The last gear of a toy's drive turns a crankshaft at 62 rpm with up to 80 N mm, and must let go at 120 to 180 N mm when a child holds the feet. It runs loose on a 4 mm steel shaft, 11.6 mm from a pinion of 10 teeth, module 0.5, shifted out by 0.35; the reduction here is 3.6 to 1. A hub fixed to the shaft faces it with a 12.6 mm disc and a 7 mm nose that stands 2.4 mm out of the disc, and a spring 6.6 mm across pushes it against that disc from behind. Measured back from the disc's face, the pinion's teeth reach from 0.2 mm in front to 5.6 mm behind. It runs in grease; 100,000 a year.

A gear that also forms half of a slipping clutch saves a separate piece. Acetal suits both jobs: it slides well and its teeth are tough.

- The ratio asks for 36 teeth. They are shifted in by 0.35 to match the pinion. At the highest slip torque the tooth load is 180 N mm / 9 mm = 20 N, carried on a width of 4.2 mm.
- Six dogs, 0.7 mm high, stand on the face toward the hub, whose disc gets matching notches. Their flanks lie 60 degrees from the axis, so overload pushes the gear back against the spring. It moves 0.7 mm and stays within the pinion's 5.6 mm.
- The bore is 4.15 mm. A 7.2 mm recess takes the hub's nose, with a chamfer to lead it in.
- A ring groove 2.2 mm deep in the back leaves 2 mm of plastic under the dogs, so that the gear cools evenly and stays round. Inside the groove a plain face takes the spring.

The model, in build123d:

```python
"""Output gear. z = 0 is its back, where the spring bears; z points to the hub, whose disc's face lies at z = 4.2."""

import math
from functools import cache
from build123d import *

LEAD = 0.4  # chamfer that leads a post, pin or shaft into its place
MODULE, SHIFT, BACKLASH = 0.5, 0.35, 0.1
STAGES = ((8, 32), (10, 30), (10, 30), (10, 36))  # 129.6 to 1
OUTPUT_T = 4.2
DOGS, DOG_RS, DOG_H, DOG_FLANK = 6, (4.6, 6), 0.7, 60  # the clutch's teeth; the flank's angle is from the axis
CLUTCH_NOSE = (7, 1.8)
SHAFT_D = 4


def slope(degrees):
    return math.tan(math.radians(degrees))


def polar(radius, degrees):
    return radius * math.cos(math.radians(degrees)), radius * math.sin(math.radians(degrees))


def rod(d, start, end, draft=0.0):
    """A round post or hole, d across at start, that widens by its draft toward the end."""
    way = Vector(end) - Vector(start)
    if not draft:
        return Solid.make_cylinder(d / 2, way.length, Plane(start, z_dir=way))
    return Solid.make_cone(d / 2, d / 2 + way.length * slope(draft), way.length, Plane(start, z_dir=way))


def outline(points, grow=0.0):
    """A closed wire through corners (u, v) or (u, v, radius), moved outward by grow."""
    corners = [Vector(p[0], p[1]) for p in points]
    around = lambda items: zip(items[-1:] + items[:-1], items, items[1:] + items[:1])
    sense = math.copysign(1, sum(b.cross(c).Z for _, b, c in around(corners)))
    out = lambda a, b: (b - a).normalized().cross(Vector(0, 0, sense))
    moved = [b + (out(a, b) + out(b, c)) * (grow / (1 + out(a, b).dot(out(b, c)))) for a, b, c in around(corners)]
    bends = []
    for p, (a, b, c) in zip(points, around(moved)):
        if len(p) < 3:
            bends.append([b])
            continue
        back, on = (a - b).normalized(), (c - b).normalized()
        half = math.acos(back.dot(on)) / 2
        leg = min(p[2] / math.tan(half), 0.47 * (a - b).length, 0.47 * (c - b).length)
        bends.append([b + back * leg, b + (back + on).normalized() * (leg * (1 - math.sin(half)) / math.cos(half)), b + on * leg])
    edges = []
    for _, bend, following in around(bends):
        if len(bend) == 3:
            edges.append(Edge.make_three_point_arc(*bend))
        edges.append(Edge.make_line(bend[-1], following[0]))
    return Wire(edges)


def across(axis, at):
    """The sketch plane square to an axis; u, v are y, z across x; x, z across y; x, y across z."""
    return {"x": Plane.YZ.offset(at), "y": Plane.XZ.offset(-at), "z": Plane.XY.offset(at)}[axis]


def prism(points, axis, start, end, draft=0.0, grow=0.0):
    """An outline drawn along an axis from start to end; it widens by its draft on the way."""
    if not draft:
        return Solid.extrude(Face(across(axis, start) * outline(points, grow)), across(axis, end).origin - across(axis, start).origin)
    spread = abs(end - start) * slope(draft)
    return Solid.make_loft([across(axis, start) * outline(points, grow), across(axis, end) * outline(points, grow + spread)], ruled=True)


def turned(points, plane=Plane.XZ, axis=Axis.Z):
    """An outline (radius, height) revolved about its axis."""
    return Solid.revolve(Face(plane * outline(points)), 360, axis)


def lead_in(d, mouth, inward, size=LEAD):
    """The countersink at a bore's mouth."""
    return rod(d + 2 * size, mouth, Vector(mouth) + Vector(inward) * (size + 0.1), -45)


def teeth(count):
    """Involute teeth of 20 degrees, the first on x; pinions are shifted out and wheels in."""
    shift = SHIFT if count < 17 else -SHIFT
    pitch = MODULE * count / 2
    base, root, tip = pitch * math.cos(math.radians(20)), pitch - MODULE * (1.2 - shift), pitch + MODULE * (shift + (0.93 if count < 17 else 1.08))
    involute = lambda r: math.degrees(math.tan(a := math.acos(min(base / r, 1))) - a)
    half = lambda r: math.degrees((MODULE * (math.pi / 2 + 2 * shift * slope(20)) - BACKLASH / 4) / (2 * pitch)) + involute(pitch) - involute(r)
    foot, edges = max(base, root), []
    for k in range(count):
        at = lambda r, way, turn=0: polar(r, 360 * (k + turn) / count + way * half(r))
        for way in (-1, 1):
            edges.append(Edge.make_three_point_arc(at(foot, way), at((foot + tip) / 2, way), at(tip, way)))
            if foot > root:
                edges.append(Edge.make_line(at(root, way), at(foot, way)))
        edges += [Edge.make_line(at(tip, -1), at(tip, 1)), Edge.make_line(at(root, 1), at(root, -1, 1))]
    return Face(Wire(edges))


def clutch_dogs(z, play=0.0):
    """A ring of shallow V teeth on z. They ride over each other at 0.12 to 0.18 N m, greased or dry, with the drag of the gear's teeth and bore."""
    top = 0.25 + play
    foot = top + DOG_H * slope(DOG_FLANK)
    tooth = prism([(-foot, z), (foot, z), (top, z + DOG_H + play), (-top, z + DOG_H + play)], "x", DOG_RS[0] - 3 * play, DOG_RS[1] + 20 * play)
    return [tooth.rotate(Axis.Z, 360 * k / DOGS) for k in range(DOGS)]


@cache
def make_output_gear():
    nose_d, nose = CLUTCH_NOSE
    with BuildPart() as gear:
        extrude(teeth(STAGES[3][1]), amount=OUTPUT_T, dir=(0, 0, 1))
        add(clutch_dogs(OUTPUT_T))
        add(turned([(4.7, -1), (7, -1), (6.8, 2.2), (4.9, 2.2)]), mode=Mode.SUBTRACT)
        add([rod(SHAFT_D + 0.15, (0, 0, 0), (0, 0, OUTPUT_T)), rod(nose_d + 0.2, (0, 0, nose - 0.2), (0, 0, OUTPUT_T)), lead_in(nose_d + 0.2, (0, 0, OUTPUT_T), (0, 0, -1))], mode=Mode.SUBTRACT)
    return gear.part


result = make_output_gear()
```
